- Job: the roof of a small robot mouse. It carries the control circuit, whose parts hang below, and joins the two side boards.
- Circuit: among its parts are a relay (DIP-16), coil pins at y = 0, and an amplifier (DIP-8), first pins at y = 34.5. Their pin rows stand 7.62 mm apart, astride the centre line.
- Datum: centre line x = 0; y runs rearward.
- Side boards, 1 mm thick, meet its lower long edges from x = ±23 at y = 50 to y = -27.5, closing 12.5° each.
- A cross board's tab, 5 x 1 mm, enters from below at y = 4.5, 7° off square.
- Tail: 2 mm coil at (0, 52.3), pushed in from below; its 2.8 mm foot must stop underneath.
- Contact ring's leg: 1.0 mm wire at (0, 47).
- Whisker roots: wire bundles, 0.55 x 0.55 mm in section, at (-2, -25), nearly upright, and at (2, -25), 28° aslant.
- Slide switch, 11.6 x 5.4 x 4 mm, worked from the rear edge beside the tail.
- Load: a head-on bump puts about 200 N into the side boards that it ties.
- Dry, indoors. 10,000 a year.

The board has to be structure and wiring at once, so it is 1.0 mm FR4, plated and routed.

- The outline follows the side boards. The rear edge is an arc of 50 mm radius, because a straight edge between the corners at y = 50 would miss the tail at 52.3.
- The switch lies in a 12.1 mm wide notch, with 0.25 mm of play at each end. The notch is turned 15° round the arc, which keeps it 5.5 mm from the centre line and clear of the tail. Its inner corners are relieved for the 1 mm router.
- The tab crosses aslant and needs 1.13 mm, so its slot is 1.4 mm wide. Ears at the slot's ends keep the router's radius off the tab's corners.
- The tail hole is 2.2 mm: the coil passes and the foot doesn't.
- The root holes differ. The upright bundle fits 0.9 mm; the slanted one needs 0.55 / cos 28° + tan 28° = 1.15 mm by 0.55 mm, or 1.28 mm across the corners, and gets 1.3 mm.
- The ring's leg gets a 1.3 mm hole.
- The relay and the amplifier have pins, which a board without holes can't take, so each row has plated holes 2.54 mm apart. The relay's are 1.0 mm and run forward from y = 0 to -17.78, as rearward they would straddle the cross board. All sixteen places are drilled, because DIP-16 relays don't all leave out the same pins. The amplifier's eight are 0.8 mm and run rearward from y = 34.5 to 42.12.
- The small parts round them get no holes. The circuit's designer is asked for surface-mount types, which are soldered to lands on the underside.

The model, in FreeCAD:

```python
"""Top board."""

from math import radians, sqrt, tan
import FreeCAD as App
import Part
from FreeCAD import Vector

LEFT, RIGHT = 1, -1  # the mouse's own sides; its nose points to -y
BOARD = 1.0
TAPER = 12.5  # of each of its long edges
SLOT_LONG = 5.5
SLOT_WIDE = 1.4
SLOT_EAR = 2.2
ROUTER = 1.0
REAR_Y, REAR_HALF, REAR_R, NOSE_Y = 50, 23, 50, -27.5
TOP_SLOT_Y = 4.5
TAIL_Y = 52.3
TAIL_HOLE = 2.2
RING_LEG_Y, RING_HOLE = 47, 1.3
ROOT_X, ROOT_Y, ROOT_HOLE = 2, -25, {LEFT: 0.9, RIGHT: 1.3}  # the whiskers' roots, each across the nose from its side; the right ones stand aslant
SPARES, SPARE_HOLE = [(12, 8), (10, -2)], 1.0
ROW, PIN_PITCH = 7.62 / 2, 2.54  # the pin rows of the relay (DIP-16) and of the amplifier (DIP-8)
RELAY_HOLE, AMP_Y, AMP_HOLE = 1.0, 34.5, 0.8  # plated; the relay's first pins are at y = 0
SWITCH_WIDE = 11.6
SWITCH_DEEP = 5.4
SWITCH_TURN = 15
SWITCH_PLAY, SWITCH_SUNK, RELIEF = 0.5, 0.2, 0.3  # across the notch; behind the rear edge; from its corners to the router's centre


def tand(a): return tan(radians(a))


def both(*places): return [(hand * x, y) for hand in (LEFT, RIGHT) for x, y in places]


def pegs(places, d): return [Part.makeCylinder(d / 2, BOARD, Vector(x, y, 0)) for x, y in places]


NOSE_HALF = REAR_HALF - (REAR_Y - NOSE_Y) * tand(TAPER)
REAR_CENTRE = REAR_Y - sqrt(REAR_R**2 - REAR_HALF**2)


def switch_notch():
    wide = SWITCH_WIDE + SWITCH_PLAY
    reliefs = pegs(both((wide / 2 - RELIEF, RELIEF)), ROUTER)
    notch = Part.makeBox(wide, 2 * SWITCH_DEEP, BOARD, Vector(-wide / 2, 0, 0)).multiFuse(reliefs)
    notch.translate(Vector(0, REAR_R - SWITCH_DEEP - SWITCH_SUNK, 0))
    notch.rotate(Vector(0, 0, 0), Vector(0, 0, 1), -SWITCH_TURN)
    notch.translate(Vector(0, REAR_CENTRE, 0))
    return notch


def slot_ear(x):
    r, y = ROUTER / 2, (SLOT_EAR - ROUTER) / 2
    wire = Part.Wire([
        Part.LineSegment(Vector(x + r, -y, 0), Vector(x + r, y, 0)).toShape(),
        Part.Arc(Vector(x + r, y, 0), Vector(x, y + r, 0), Vector(x - r, y, 0)).toShape(),
        Part.LineSegment(Vector(x - r, y, 0), Vector(x - r, -y, 0)).toShape(),
        Part.Arc(Vector(x - r, -y, 0), Vector(x, -y - r, 0), Vector(x + r, -y, 0)).toShape(),
    ])
    return Part.Face(wire).extrude(Vector(0, 0, BOARD))


def tab_slot():
    long = SLOT_LONG - ROUTER
    ears = [slot_ear(x) for x in (-long / 2, long / 2)]
    return Part.makeBox(long, SLOT_WIDE, BOARD, Vector(-long / 2, -SLOT_WIDE / 2, 0)).multiFuse(ears)


roots = [([(-hand * ROOT_X, ROOT_Y)], d) for hand, d in ROOT_HOLE.items()]
relay_pins = both(*[(ROW, -n * PIN_PITCH) for n in range(8)])  # forward, clear of the cross board
amp_pins = both(*[(ROW, AMP_Y + n * PIN_PITCH) for n in range(4)])

rear_left, rear_right = Vector(-REAR_HALF, REAR_Y, 0), Vector(REAR_HALF, REAR_Y, 0)
sides = Part.makePolygon([rear_left, Vector(-NOSE_HALF, NOSE_Y, 0), Vector(NOSE_HALF, NOSE_Y, 0), rear_right])
rear = Part.Arc(rear_right, Vector(0, REAR_CENTRE + REAR_R, 0), rear_left).toShape()
board = Part.Face(Part.Wire(sides.Edges + [rear])).extrude(Vector(0, 0, BOARD))
board = board.cut(switch_notch())
board = board.cut(tab_slot().translated(Vector(0, TOP_SLOT_Y, 0)))
for places, d in ([(0, TAIL_Y)], TAIL_HOLE), ([(0, RING_LEG_Y)], RING_HOLE), *roots, (both(*SPARES), SPARE_HOLE), (relay_pins, RELAY_HOLE), (amp_pins, AMP_HOLE):
    board = board.cut(pegs(places, d))

result = board.removeSplitter()
Part.show(result)
```
